A drone lands on its battery, a soft pouch pack slung under the nose by a strap. This part protects the pack and keeps it in place lengthwise, because its position balances the craft.

Origin: centre of the pack's underside, y to the tail, z up.

- Pack: 35 wide, 72 long, 28 high, edges rounded 3 mm. It may shift by 3 mm each way.
- Strap: 20 mm wide, under the middle, two layers of 1 mm. The ground is at z -3.5.
- Frame plate above, z 29 to 31, with a slot 17 x 3 mm at y -38.75. Above the slot is 4 mm of free height. Whatever enters it must be able to rise 2 mm as the strap tightens.
- At the rear, a plug hangs from z 11.5 upward.
- Repeated landings of a craft of about 0.8 kg.
- Required: five a year.

Landings call for a tough skin that flexes and recovers, and only 1.5 mm is left between pack and strap. Polycarbonate sheet of that thickness does both. The blank is milled, because a laser chars polycarbonate of this thickness, and its edges are smoothed. Its two ends are bent up hot, which needs no mould.

The bends have a 3 mm inner radius, like the pack's edges. The end walls are 76 mm apart inside, so the 72 mm pack can shift by 2 mm each way. A base 30 mm wide spreads the strap's pull along the pack.

The rear wall stops at z 9.5, 2 mm below the plug. The front wall narrows from 30 to 14 mm and rises to z 33 as a tongue through the frame's slot. That holds the guard lengthwise, with 0.75 mm of play each way. The tongue ends 2 mm above the plate and has 2 mm more to rise, so the strap can press the pack home.

The part in CadQuery (millimetres):

```python
"""Battery guard. Takes the landings, spreads the strap's pull along the pack, and stops the pack at both ends.
Here z = 0 is the guard's underside, 1.5 mm below the pack's underside."""

import cadquery as cq

PLATE_T = 2
BATTERY_H = 28
BATTERY_PAD_T = 1
GUARD_T, GUARD_W, GUARD_ROOM, GUARD_BEND, GUARD_LIP = 1.5, 30, 76, 3, 11  # under the pack and round its ends
GUARD_TONGUE_W = 14
GUARD_RISE = 2
STRAP_T = 1
GUARD_Z = 2 * STRAP_T
BATTERY_Z = GUARD_Z + GUARD_T
LOWER_Z = BATTERY_Z + BATTERY_H + BATTERY_PAD_T
ARM_Z = LOWER_Z + PLATE_T


def mirrored(corners):
    """A whole outline from its half on the +x side."""
    return corners + [(-x, y) for x, y in reversed(corners) if x]


GUARD_FRONT_H = ARM_Z + GUARD_RISE - GUARD_Z
GUARD_REAR = [(GUARD_W / 2, 0), (GUARD_W / 2, GUARD_LIP)]
GUARD_FRONT = [(GUARD_W / 2, 0), (GUARD_W / 2, GUARD_LIP), (GUARD_TONGUE_W / 2, BATTERY_H - GUARD_RISE), (GUARD_TONGUE_W / 2, GUARD_FRONT_H)]

half = GUARD_ROOM / 2
outer, inner = GUARD_BEND + GUARD_T, GUARD_BEND
guard = (
    cq.Workplane("YZ")
    .polyline([(-half - GUARD_T, GUARD_FRONT_H), (-half - GUARD_T, 0), (half + GUARD_T, 0), (half + GUARD_T, GUARD_LIP),
               (half, GUARD_LIP), (half, GUARD_T), (-half, GUARD_T), (-half, GUARD_FRONT_H)])
    .close()
    .extrude(GUARD_W / 2, both=True)
    .edges("|X").filter(lambda e: abs(e.Center().z - GUARD_T) < 0.01).fillet(inner)
    .edges("|X and <Z").fillet(outer)
)

# the outlines of the two ends, seen along the pack
front = (
    cq.Workplane("XZ")
    .polyline(mirrored(GUARD_FRONT))
    .close()
    .extrude(GUARD_ROOM)
    .edges("|Y").filter(lambda e: 1 < e.Center().z < GUARD_FRONT_H - 1).fillet(3)
    .edges("|Y and >Z").fillet(2)
)
rear = (
    cq.Workplane("XZ")
    .polyline(mirrored(GUARD_REAR))
    .close()
    .extrude(-GUARD_ROOM)
    .edges("|Y and >Z").fillet(3)
)

result = guard.intersect(front.union(rear))
```
